- Job: the dark decorative face on top of a white window cleaning robot. It is what the buyer sees first, and wet hands touch it.
- Where it lies: on the housing's flat top, 91 mm between straight sides and 256 mm long, with ends of 61.6 mm radius centred 66.4 mm from the middle. The housing can be recessed by up to 1 mm to suit.
- Neighbour: a smoked window 61.5 x 34 mm with round ends, 0.8 mm thick, long side along the robot, centred 71.5 mm from the middle. Both must finish level.
- Load: a palm pressing with 150 N, backed by the housing.
- Environment: water with mild detergent.
- Needed: 50,000 a year, at low cost.

A flat part with no load of its own doesn't need a mould. I cut it on a steel-rule die from dark, adhesive-backed polycarbonate sheet, which brings its finish and its fastening with it.

The sheet is 0.8 mm, the same as the window, so both lie level in one recess. The outline is 88.4 x 252 mm with ends of 60 mm radius. That leaves a white rim of about 1 mm along the sides and 1.7 mm at the ends once there is a 0.3 mm seam. The four corners where sides meet ends are rounded by 1 mm.

One opening, 62.1 x 34.6 mm, takes the window with 0.3 mm all round.

The part in CadQuery (millimetres):

```python
"""Top panel."""

import cadquery as cq

PAD_Y = 74  # each pad's axis from the middle
PANEL_T = 0.8
PANEL_W, PANEL_R, PANEL_CENTRE = 88.4, 60, 66
WINDOW_Y, WINDOW_L, WINDOW_W = 71.5, 61.5, 34
SEAM = 0.3  # round panel, window and button

panel = (
    cq.Workplane("XY")
    .slot2D(2 * PANEL_CENTRE + 2 * PANEL_R, 2 * PANEL_R, 90)
    .extrude(PANEL_T)
    .intersect(cq.Workplane("XY").rect(PANEL_W, 4 * PAD_Y).extrude(PANEL_T))
    .edges("|Z")
    .fillet(1)
)

window = (
    cq.Workplane("XY")
    .pushPoints([(0, WINDOW_Y)])
    .slot2D(WINDOW_L + 2 * SEAM, WINDOW_W + 2 * SEAM, 90)
    .extrude(PANEL_T)
)

result = panel.cut(window)
```
